- Two of these upright partitions enclose the clean-air chamber in an air shower's nozzle wall. Cables run on their other side.
- Each stands between a deck, whose top is 497 above ground, and a cap, whose underside is at 1,997. Inner wall and outer skin are 128 apart.
- Deck and cap have 1 mm flanges along both of those sheets, 126 clear between them, which reach 19 into the height.
- The chamber must be 550 wide between the two partitions, with nothing standing into it.
- Five seats for cable ties are spot-welded to the cable side of one of them, on its middle line, 140 apart and centred at 1,350.
- Air at 430 Pa pushes outward: 430 x 0.128 x 1.5 = 83 N. No leak into the cable space is allowed.
- Filtered air, 5 to 40 °C.
- 600 a year.

Air must not reach the cable space, so every edge of this partition needs a joint that can be welded tight.

I fold it as a channel from 1.0 mm stainless 304: web 128 wide and 1,500 long, with two flanges of 15. The flanges lie on the inner wall and the outer skin and give the long welds a lap. They point to the cable side, so the chamber stays smooth and its full 550 wide. Bare 304 adds no particles to the filtered air.

At the ends the deck's and cap's own flanges are in the way. There the bends stop 20 short, and the web goes on alone, 125.6 wide. That fits the 126 between those flanges with 0.2 each side, a gap that weld closes. Where each bend ends, a relief 1 high and 4.5 deep stays open through the web. Air would pass there into the cable space, so all four must be filled with weld too, using filler rod.

Strength is no issue. Across its 128 span the web sees about 430 Pa x 128² / 8 x 6 = 5 MPa.

CAD program (build123d, mm):

```python
"""Plenum side. Its web fills the section between the flanges of deck and cap, and is welded tight to both.

y runs up, and y = 0 is 1,247 above ground. The web's face on z = 0 looks into the chamber, +z is the cable side."""

from build123d import *

HEIGHT = 2100
SLIM_COLUMN = 145
ROOF_BAND = 100
EAVES = HEIGHT - ROOF_BAND
T = 1
LONG_BEND, LONG_R = 1200, 3  # longer bends have this inside radius
FIT = 0.2  # gap at a corner, a bonded edge or a sliding fit
SEAL = 2
SET_BACK = 15  # inner walls behind the columns' edges
SLIM_DEEP = SLIM_COLUMN - SET_BACK
WALL_TOP = EAVES - SEAL
SEAM_FLANGE, CAP_FLANGE = 15, 20
DECK = 496  # underside of the decks
PLENUM_COPE = 4.5
LOW = (Align.CENTER, Align.CENTER, Align.MIN)
CUT = Mode.SUBTRACT


def folded(points, t, plane=Plane.XY, radii=None):
    """Section of bent sheet: one face follows the points, the metal lies on their left, inside radii are t unless given."""
    face = [Vector(p) for p in points]
    ways = [(b - a).normalized() for a, b in zip(face, face[1:])]
    left = [Vector(-w.Y, w.X) for w in (ways[0], *ways, ways[-1])]
    back = [p + (a + b) * t / (1 + a.dot(b)) for p, a, b in zip(face, left, left[1:])]
    with BuildSketch(plane) as section:
        with BuildLine():
            for side, corners in ((1, face), (-1, back)):
                at = corners[0]
                for corner, a, b, r in zip(corners[1:], ways, ways[1:], radii or [t] * len(ways)):
                    turn = a.cross(b).Z
                    reach = (r + t if turn * side > 0 else r) * abs(turn) / (1 + a.dot(b))
                    Line(at, corner - a * reach)
                    at = TangentArc(corner - a * reach, corner + b * reach, tangent=a) @ 1
                Line(at, corners[-1])
            Line(face[0], back[0])
            Line(face[-1], back[-1])
        make_face()
    return section.sketch


def channel(length, w, h, t):
    """A channel along y with its web on z = 0 and its legs up."""
    points = [(-w / 2, h), (-w / 2, 0), (w / 2, 0), (w / 2, h)]
    with BuildPart() as bent:
        extrude(folded(points, t, Plane.XZ, [LONG_R if length > LONG_BEND else t] * 2), length / 2, both=True)
    return bent.part


w, length = SLIM_DEEP - 2 * T, WALL_TOP - DECK - 2 * T
with BuildPart() as side:
    add(channel(length, w, SEAM_FLANGE, T))
    with GridLocations(w, length, 2, 2):  # the bends end a relief short of those flanges
        Box(2 * PLENUM_COPE, 2 * CAP_FLANGE, SEAM_FLANGE, align=LOW, mode=CUT)
    with BuildSketch():
        RectangleRounded(w - 2 * (T + FIT), length, T)
        Rectangle(w, length - 2 * (CAP_FLANGE - T), mode=CUT)
    extrude(amount=T)

result = side.part
```
